At the tip of a jib a wire rope turns down over a sheave that runs between two upright steel cheeks. A part is wanted that holds the cheeks together above the sheave and keeps a slack rope from jumping out.

Datum: the sheave's axis, x toward the tip, z up.
- Cheeks: inner faces 60.9 mm apart, 9.5 mm thick. Their top edge is at z = 64, from x = -55 to 70.
- Sheave: 98 mm across. Rope: 5 mm, its centre at z = 45 over the axis. Behind the axis it rises about 4 mm in 100.
- The gap over the rim must stay well under the rope's diameter.
- A plastic guard hangs in front of the rim, from x = 50.5 to 66.5, and needs cover from above.
- The sheave leaves forwards for service.
- The axle loads each cheek with 1.1 kN in its own plane. The cheeks must stay parallel, so that the axle slides through both.

100 a year.

One flat plate across the gap does both jobs. It is laser-cut from 6.35 mm S235 and welded between the cheeks. Its width, 60.9 mm, is the gap itself, so it spaces the cheeks while they are welded. The axle's holes are reamed afterwards.

Its underside lies at z = 50.5, which leaves 1.5 mm over the sheave's rim, under a third of the rope's diameter. Its top is then 7 mm below the cheeks' edge, and the fillet weld sits in that corner.

The plate is 82 mm long, from x = -15 to 67. In front it just covers the guard. Behind, it stops soon after the axis, because the rope climbs toward the elbow: at the rear edge there are still over 2 mm above the rope, but 75 mm behind the axis they would touch. The corners stay square, and nothing hangs below to block the sheave's way out.

CAD program (FreeCAD, mm):

```python
"""Tie plate. x = 0 is where the rope hangs down, 45 mm in front of the sheave's axis; z = 0 is the underside, 50.5 mm above that axis."""

import FreeCAD as App
import Part
from FreeCAD import Vector

T6 = 6.35
T10 = 9.53
ARM_W = 80
SHEAVE_GAP = ARM_W - 2 * T10
TIE_L = 82
TIE_END = 22

result = Part.makeBox(TIE_L, SHEAVE_GAP, T6, Vector(TIE_END - TIE_L, -SHEAVE_GAP / 2, 0))
Part.show(result)
```
